A toy robot's dark neck ring joins head to body, carries the main board and passes 940 nm light to and from optics inside. 300,000 a year.

Datum: body axis at the deck's top; x sideways, y rearward, z up, mm.

- Deck: 1.5 thick; opening 38.2 wide, y −11.3 to 17.7. The body closes round the neck from front and rear.
- Body parts standing through the ring: a front bridge 21.2 wide (18.6 at the deck), ahead of y −21.5; a battery box 24.4 wide, behind y 12; a collar 30.6 wide, behind y 17.7.
- Leads and plugs: x ±12, behind y −5.
- Head: edge at z 6.9, radius 29.3; bosses 3.8 across end there at x ±23, y 0, for 1.7 screws from below.
- Board: underside at z 7.1; 1.7 screws at x ±17, y 0.
- Pull on the head: 90 N.

One piece has to be both a structural joint and an infrared window, so I mould it in infrared-passing PC. Black ABS would blind the optics, and it is weaker.

A 1.2 mm floor lies on the deck, and a 1.5 mm outer wall rises to the head, tucked in at its foot. The wall is interrupted for the bridge and the collar, and the floor is open for box, plugs and leads.

Four hooks, each 5 mm long, reach under the deck. Because the body closes from front and rear, they need no snap and no screws. Shared evenly, 90 N puts 22.5 N on each; with the force at the tip, its upright leg sees 22.5 × 2.7 / (5 × 1.2² / 6) + 22.5 / (5 × 1.2) = 54 MPa, below PC's yield of about 60. Openings in the floor above the hooks let core pins form them, without slides.

Tubes at x ±23 sink the head's screws and surround its bosses by 0.8 mm, which centres the head. Bosses at x ±17 carry the board.

The model, in CadQuery:

```python
"""Neck band.

The brief's datum lies at x 0, y 3.3, z 50.1 here; the axes point the same way. The egg is the outer shape of the robot's body and head.
"""

import math
import cadquery as cq

WALL, THIN = 1.5, 1.2  # outer and inner walls
DRAFT = 0.6  # polished tools
PILOT_D, CLEAR_D, BOSS_D, LEAD_IN = 1.35, 1.9, 3.8, 0.3
SINK_D, TUBE_D, SHELF = 3.6, 5.8, 1.4  # a sunk screw: its well, the tube round it, the shelf under its head
SPIGOT = 0.8  # a boss enters its tube by so much
AXIS_Y = 3.3  # the egg's axis, and the seam of the body halves
NECK = ((24.6, 49.2), (26.2, 50.2), (27.9, 52), (29, 54.5), (29.35, 57), (29.4, 58.5))
DECK_Z = 50.1
HEAD_Z = 57
REACH = 34  # a cutter that runs out of the egg from its axis
HATCH_X, HATCH_FRONT, HATCH_REAR = 19.1, -8, 21  # opening in the deck
BRIDGE_X = 10.6
BRIDGE_Y = -18.2
BRIDGE_FOOT = 9.3
EYELET_Z = (51.4, 56)
STRIPE_W = 3.7
BOX_X = 10.9
COLLAR_X = 15.4  # the back fills the band's gap to here
FLOOR_Z = DECK_Z  # underside of the band
HOOK_Y, HOOK_L, HOOK_W = (HATCH_FRONT + 0.1, 9.5), 5, 2.1
HEAD_SCREW_X, BOARD_SCREW_X = 23, 17
MAIN_Z = 57.2
BAY_Y = -3


def polar(r, angle):
    return r * math.cos(math.radians(angle)), r * math.sin(math.radians(angle))


SIDES = (1, -1)


def bar(a, b, start, end, r=0, draft=DRAFT):
    """A block with the spans a in x and b in y at start, which narrows by its draft toward end; r rounds its long edges."""
    sections = []
    for at in (start, end):
        less = abs(at - start) * math.tan(math.radians(draft))
        w, h = abs(a[1] - a[0]) - 2 * less, abs(b[1] - b[0]) - 2 * less
        section = cq.Sketch().rect(w, h)
        if r:
            section = section.vertices().fillet(r - less).reset()
        sections.append(section.moved(cq.Location(cq.Vector(sum(a) / 2, sum(b) / 2, at))))
    return cq.Workplane("XY").placeSketch(*sections).loft(ruled=True)


def post(centre, d, start, end, draft=DRAFT):
    """A round boss or hole of diameter d at start, which narrows by its draft toward end."""
    length = abs(end - start)
    foot, way = cq.Vector(*centre, start), cq.Vector(0, 0, math.copysign(1, end - start))
    if draft:
        boss = cq.Solid.makeCone(d / 2, d / 2 - length * math.tan(math.radians(draft)), length, foot, way)
    else:
        boss = cq.Solid.makeCylinder(d / 2, length, foot, way)
    return cq.Workplane(obj=boss)


def bore(centre, d, mouth, end, draft=DRAFT):
    """A cored hole with a lead-in at its mouth."""
    inward = math.copysign(1, end - mouth)
    return post(centre, d, mouth, end, draft).union(post(centre, d + 2 * LEAD_IN, mouth, mouth + inward * (LEAD_IN + 0.1), 45))


def both(half):
    return -half, half


def about(middle, size):
    return middle - size / 2, middle + size / 2


def neck(inset=0):
    """A smooth body about the egg's axis, inset under the profile through NECK."""
    line = cq.Edge.makeSpline([cq.Vector(*p) for p in NECK])
    steps, seam = 2 * len(NECK), 52
    under = []
    for k in range(steps + 1):
        along = line.tangentAt(k / steps)
        under.append(line.positionAt(k / steps) + cq.Vector(-along.y, along.x, 0) * inset)
    return (
        cq.Workplane(cq.Plane((0, AXIS_Y, 0), (*polar(1, seam), 0), (*polar(1, seam - 90), 0)))
        .spline(under, tangents=[line.tangentAt(0), line.tangentAt(1)], scale=False)
        .lineTo(0, under[-1].y)
        .lineTo(0, under[0].y)
        .close()
        .revolve(360, (0, 0), (0, 1))
    )


def bridge_zone(more=0):
    """The gap that the bridge fills in the band, with its slanted feet."""
    half = [(BRIDGE_FOOT + more, DECK_Z - 0.7), (BRIDGE_FOOT + more, DECK_Z), (BRIDGE_X + more, EYELET_Z[0] + 0.1), (BRIDGE_X + more * 1.7, HEAD_Z - 0.08 + 30 * more)]
    start = BRIDGE_Y + 1.5 * more
    return (
        cq.Workplane("XZ", origin=(0, start, 0))
        .polyline(half + [(-x, z) for x, z in half[::-1]])
        .close()
        .extrude(start + REACH)
    )


def band_gaps():
    """Where the bridge, the bay of the plugs, the battery box and its collar stand in the band."""
    return [bridge_zone(0.1),
            bar(both(BOX_X + 1.9), (BAY_Y, REACH), FLOOR_Z - 0.1, 60, 3, -DRAFT),
            bar(both(COLLAR_X + 0.1), (HATCH_REAR - 0.2, REACH + 1), FLOOR_Z - 0.1, 60, draft=-DRAFT)]


HOOK_X, HOOK_Z = HATCH_X - 0.25, DECK_Z - WALL - 0.28


def hook_windows():
    return [bar((hand * HOOK_X, hand * (HOOK_X + HOOK_W + 0.2)), (y - 0.2, y + HOOK_L + 0.2), HOOK_Z, FLOOR_Z + THIN + 0.1, draft=0) for hand in SIDES for y in HOOK_Y]


def band_wells():
    return [post((hand * HEAD_SCREW_X, AXIS_Y), SINK_D, HEAD_Z - SHELF, FLOOR_Z - 5, -DRAFT) for hand in SIDES]


top, floor = HEAD_Z - 0.02, FLOOR_Z + THIN
band = neck().intersect(bar(both(REACH), about(AXIS_Y, 2 * REACH), FLOOR_Z, top, draft=0))
band = band.cut(neck(WALL).intersect(bar(both(REACH), about(AXIS_Y, 2 * REACH), floor, 60, draft=0)))
for hand in SIDES:
    at = (hand * HEAD_SCREW_X, AXIS_Y)
    # Screw tube, tied to the wall behind the upright stripe
    band = band.union(post(at, TUBE_D + 0.1, floor - 0.5, HEAD_Z + SPIGOT))
    band = band.union(bar((at[0], hand * REACH), about(AXIS_Y, STRIPE_W - 1), floor - 0.5, top).intersect(neck(1)))
    band = band.cut(bar((at[0] + hand * 2, hand * REACH), about(AXIS_Y, STRIPE_W), FLOOR_Z - 0.3, 60, draft=0).cut(neck(0.35)))
    band = band.cut(post(at, BOSS_D + 0.1, HEAD_Z, 60, 0))
    band = band.cut(post(at, CLEAR_D, FLOOR_Z, 60, 0))
    # Boss for the main board, and hooks under the deck
    band = band.union(post((hand * BOARD_SCREW_X, AXIS_Y), BOSS_D, MAIN_Z, floor - 0.5, -DRAFT))
    band = band.cut(bore((hand * BOARD_SCREW_X, AXIS_Y), PILOT_D, MAIN_Z, floor))
    for y in HOOK_Y:
        band = band.union(bar((hand * (HOOK_X - THIN), hand * (HOOK_X + HOOK_W)), (y, y + HOOK_L), FLOOR_Z + 0.1, HOOK_Z - THIN, draft=0))
for cutter in (*band_gaps(), *hook_windows(), *band_wells()):
    band = band.cut(cutter)

result = band
```
